- Holds the inner left headlamp of a bus and fills the gap between bumper and body.
- Datum: the lamp's face centre. x runs rearward, y inboard, z upward.
- The lamp looks forward: 90 diameter, 80 deep, 0.7 kg. Its back has an M5 thread in the middle, two pegs of 5 x 4 at z ±18, and a plug 24.5 outboard.
- A steel bracket's front face is at x 147 and spans y -42 to 158, z -87 to 200; its screw holes are at y 123, z -52 and at y 88, z +33. Screws up to 5 thick come from behind.
- The next lamp's housing joins at y -58 and hangs on this one alone, with 1 kg of lamp and sensors in it; a lead of 4 crosses there at x 122, z -12.
- The bumper ends at z -92, and the body begins at z +95.
- Stones, washing, vibration.
- 50 a year.

This is a closed, odd-shaped shell with a lamp pocket and screw posts inside, and only 50 a year are needed. I print it in PA12 powder; a mould would need several slides.

Walls are 2, and 1.7 round the pocket. The pocket has 0.3 of play round the lamp and a floor of 5, which takes the lamp's screw. The lower peg sits in a round hole of 5.2 and the upper one in an upright slot of 5.2 x 6.2. The lamp so can't turn, yet scatter between its pegs does no harm. A hole of 10 passes the plug, and one of 16 in the back wall lets the key reach the screw. The bracket covers that one, so the lamp is screwed in before the housing goes on, and the housing comes off to change it.

Two solid posts stand in front of the bracket's holes, with cores of 3.8 for tapping screws of 4.8. The outboard face is flat for gluing to the next housing, and a hole of 30 leads the cable through. Loose powder leaves by the same holes. Water that seeps in past the lamp wouldn't: the lowest of them is the cable's hole, 63 above the inside floor. So a drain of 8 goes through the bottom wall behind the lamp, with its middle 10 from the back, where the bumper's edge doesn't cover it. A round hood of 110 surrounds the lamp's mouth and stands out from the sloping front.

CAD program (CadQuery, mm):

```python
"""Left lamp housing. The lamp's face centre, the brief's datum, lies at (188, -788, 817) here; the axes point the same ways."""

import math
import cadquery as cq


def rect(u0, u1, v0, v1, radius):
    return u0, u1, v0, v1, radius


PEG_SLOT = 1
BELT = 970
LAMP_TOP = 912
BUMPER_TOP = 725
HEADLAMP_DIAMETER, HEADLAMP_DEPTH = 90, 80
SHELL, SEAT_PLAY = 2, 0.3  # of the printed housings
SEAT_FLOOR, PEGS, PEG = 5, [(0, -18), (0, 18)], (5, 4)  # under a lidar or headlamp, which is screwed on and clocked by two pegs; their diameter and length
LAMP, LAMP_Z, LAMP_BRACKET, LAMP_SCREWS = (182, 788), 817, 335, [(-665, 765), (-700, 850)]
LAMP_JOINT = 846
LAMP_COWL = [(228, rect(-960, -840, 759, 875, 50)), (285, rect(-1052, -880, BUMPER_TOP - 30, 893, 60)), (342, rect(-1102, -935, BUMPER_TOP - 30, 862, 50)), (400, rect(-1124, -1010, BUMPER_TOP - 30, 776, 30))]
LAMP_DRAIN = (LAMP_BRACKET - 10, -LAMP[1])  # x, y; in the bottom wall, behind the bumper's edge
LAMP_FACE = (LAMP[0] + 6, -LAMP[1], LAMP_Z)
HEADLAMP = cq.Plane(origin=LAMP_FACE, xDir=(0, -1, 0), normal=(-1, 0, 0))


def cowl_section(x, outline, inset):
    """A rounded rectangle across the car at x, offset inward by inset."""
    u0, u1, v0, v1, radius = outline
    u0, u1, v0, v1, r = u0 + inset, u1 - inset, v0 + inset, v1 - inset, radius - inset
    k = r * (1 - math.sqrt(0.5))
    return (
        cq.Workplane("YZ", origin=(x, 0, 0))
        .moveTo(u0, v0 + r)
        .threePointArc((u0 + k, v0 + k), (u0 + r, v0))
        .lineTo(u1 - r, v0)
        .threePointArc((u1 - k, v0 + k), (u1, v0 + r))
        .lineTo(u1, v1 - r)
        .threePointArc((u1 - k, v1 - k), (u1 - r, v1))
        .lineTo(u0 + r, v1)
        .threePointArc((u0 + k, v1 - k), (u0, v1 - r))
        .close()
        .val()
    )


def lamp_unit(wall):
    """The housing's outer form, or with a wall, the room inside it."""
    body = (
        cq.Workplane("XY", origin=(0, 0, BUMPER_TOP + wall))
        .polyline([(160, -584), (236, -850), (262, -945), (LAMP_BRACKET, -945), (LAMP_BRACKET, -584)])
        .close()
    )
    if wall:
        body = body.offset2D(-wall, "intersection")
    body = body.extrude(LAMP_TOP - 4 - BUMPER_TOP - 2 * wall)

    front = LAMP[0] + 4 + wall
    barrel = (
        cq.Workplane("YZ", origin=(front, -LAMP[1], LAMP_Z))
        .circle(HEADLAMP_DIAMETER / 2 + 10 - wall)
        .extrude(300 - front)
    )

    inset = wall * 1.6
    heights = [LAMP_COWL[0][0] + inset] + [x for x, _ in LAMP_COWL[1:]]
    sections = [cowl_section(x, outline, inset) for x, (_, outline) in zip(heights, LAMP_COWL)]
    cowl = cq.Workplane(obj=cq.Solid.makeLoft(sections, False))

    limits = cq.Workplane("XY", origin=(0, -LAMP_JOINT + wall, BUMPER_TOP + wall)).box(
        500, LAMP_JOINT - 2 * wall, BELT - BUMPER_TOP - wall, centered=False
    )
    return body.union(barrel).union(cowl).intersect(limits)


def pocket(depth, grow, flare):
    """The headlamp's seat with a flared mouth."""
    radius = HEADLAMP_DIAMETER / 2
    return (
        cq.Workplane("XY", origin=LAMP_FACE)
        .polyline([(depth, 0), (depth, radius + grow), (0, radius + grow), (-70, radius + flare), (-70, 0)])
        .close()
        .revolve(360, (0, 0, 0), (1, 0, 0))
    )


def seat_holes(spots, diameter, start, end):
    return (
        cq.Workplane(HEADLAMP)
        .workplane(offset=start)
        .pushPoints(spots)
        .circle(diameter / 2)
        .extrude(end - start)
    )


def post_rounds(diameter, x0, x1):
    return (
        cq.Workplane("YZ", origin=(x0, 0, 0))
        .pushPoints(LAMP_SCREWS)
        .circle(diameter / 2)
        .extrude(x1 - x0)
    )


def make_left_lamp_housing():
    back = -HEADLAMP_DEPTH - SEAT_FLOOR

    # the room inside the shell, less the seat's walls and the screw posts
    room = (
        lamp_unit(SHELL)
        .cut(pocket(HEADLAMP_DEPTH + SEAT_FLOOR, SHELL, SHELL + 22))
        .cut(post_rounds(14, LAMP_BRACKET - 28, LAMP_BRACKET + 10))
        .cut(post_rounds(9, LAMP_BRACKET - 250, LAMP_BRACKET - 28))
    )
    part = lamp_unit(0).cut(room).cut(pocket(HEADLAMP_DEPTH, SEAT_PLAY, 22))

    # cable hole, pegs and screw in the seat's floor
    peg_hole = PEG[0] + 0.2
    peg_slot = (
        cq.Workplane(HEADLAMP)
        .workplane(offset=back - 1)
        .pushPoints(PEGS[1:])
        .slot2D(peg_hole + PEG_SLOT, peg_hole, 90)
        .extrude(1 - back)
    )
    part = (
        part.cut(seat_holes([(HEADLAMP_DIAMETER / 4 + 2, 0)], 10, back - 1, 0))
        .cut(seat_holes(PEGS[:1], peg_hole, back - 1, 0))
        .cut(peg_slot)
        .cut(seat_holes([(0, 0)], 5.5, back, 0))
        .cut(seat_holes([(0, 0)], 16, -HEADLAMP_DEPTH - 90, back))
    )

    # tapping screws, cable duct and drain
    duct = cq.Workplane("XZ", origin=(310, -LAMP_JOINT, 805)).circle(15).extrude(25, both=True)
    drain = (
        cq.Workplane("XY", origin=(*LAMP_DRAIN, BUMPER_TOP - 1))
        .circle(4)
        .extrude(SHELL + 2)
    )
    return part.cut(post_rounds(3.8, LAMP_BRACKET - 22, LAMP_BRACKET)).cut(duct).cut(drain)


result = make_left_lamp_housing()
```
